Between the fan and the windings of a saw motor we need a part that makes the fan draw through the motor, and that brings two 2.4 mm leads past the fan safely.

Datum: motor axis, and the floor of a 111.2 mm recess in the arm; plus points to the motor. The motor housing's mouth, 111 mm outside with a 3 mm wall, clamps your part at +2. The coil heads start at +14.

The fan is 88 mm across. Its blades end at -1, its 22 mm hub at +1. It turns at 24,000 rpm and throws the air out sideways. The arm's web lies at -25.

The ring round the fan has a window at one side, from 50 mm radius outward, 13.5 mm wide at the datum and 11.9 mm near the web. The leads arrive there radially in a 7 mm sleeve centred at -20.5. Otherwise the window must be shut. Warm, dusty air; live parts close by. 60,000 a year.

The fan only pulls air through the windings if it cannot draw its own exhaust back. So this is a 2 mm disc, 111 mm across, covering the blades' open side with a 1 mm gap. Air enters through a 60 mm eye, whose mouth flares to 70 mm at the fan. A collar round the eye stands 7 mm towards the motor, half way to the coils.

The lead duct is moulded on, which closes the window with the same part. It starts 46 mm from the axis, 2 mm outside the fan, and is 13.2 mm wide with 2 degrees of draft, matching the window's taper. Its wall is 1.7 mm, which makes the bore 7.6 x 9.8 mm at the motor end and a little less at the other. The housing's wall covers the outer 2.8 mm of the bore, leaving 4.8 x 9.8 mm for the leads, enough for the two side by side. A notch 7 mm wide at its end grips their sleeve.

Injection-moulded PA6-GF30 V0 stands the heat, insulates and resists flame. The mould parts at the flat side. A 0.8 mm flat on the rim takes the gate, so its scar stays off the seat.

The part in OpenSCAD (millimetres):

```openscad
/*
Baffle. Its duct takes the motor leads past the fan, and fills their window in the arm.

The part is built from the recess floor, z = 0, with plus towards the motor. RECESS_FLOOR, DUCT_END and
LEAD_Z count from the middle of the arm's web instead, with minus towards the motor.
*/

$fn = 96;
eps = 0.01;

DRAFT = 1.5;
RECESS_FLOOR = -27;

// for the motor leads
DUCT_R = [46, 57];
DUCT_W = 13.2;
DUCT_WALL = 1.7;
DUCT_END = -3.6;
LEAD_Z = -6.5;
LEAD_SLEEVE = 7;

HOUSING_R = 55.5;
BAFFLE_T = 2;

BAFFLE_CONE = [[35, 0], [30, 6], [30, 7]];
GATE_FLAT = 0.8;

end = RECESS_FLOOR - DUCT_END;
mouth = RECESS_FLOOR - LEAD_Z + LEAD_SLEEVE / 2;

function duct_section(inset) = [DUCT_R[1] - DUCT_R[0] - 2 * inset, DUCT_W - 2 * inset];

// has its size at z = 0 and narrows upwards to h; over lengthens it below z = 0, along the draft
module drafted(size, h, draft, over = 0) {
    base = size + 2 * over * tan(draft) * [1, 1];
    top = size - 2 * h * tan(draft) * [1, 1];
    translate([0, 0, -over])
        linear_extrude(height = h + over, scale = [top[0] / base[0], top[1] / base[1]])
            square(base, center = true);
}

module at_duct(z = 0) {
    translate([(DUCT_R[0] + DUCT_R[1]) / 2, 0, z])
        children();
}

module plate() {
    rotate_extrude($fn = 240)
        polygon(concat(BAFFLE_CONE, [
            [32, 7], [36, BAFFLE_T], [HOUSING_R, BAFFLE_T], [HOUSING_R, 0]
        ]));
}

// keeps the gate's scar off the seat
module gate_flat() {
    translate([-HOUSING_R - eps, -15, -eps])
        cube([GATE_FLAT + eps, 30, BAFFLE_T + 2 * eps]);
}

module duct() {
    at_duct() {
        linear_extrude(height = BAFFLE_T)
            square(duct_section(0), center = true);
        mirror([0, 0, 1])
            drafted(duct_section(0), -end, 2);
    }
}

module duct_bore() {
    at_duct(BAFFLE_T)
        mirror([0, 0, 1])
            drafted(duct_section(DUCT_WALL), BAFFLE_T - end + eps, DRAFT, over = eps);
}

// grips the leads' sleeve
module lead_mouth() {
    translate([DUCT_R[1], 0, end])
        drafted([10, LEAD_SLEEVE], mouth - end, 2, over = eps);
}

module baffle() {
    difference() {
        union() {
            plate();
            duct();
        }
        gate_flat();
        duct_bore();
        lead_mouth();
    }
}

baffle();
```
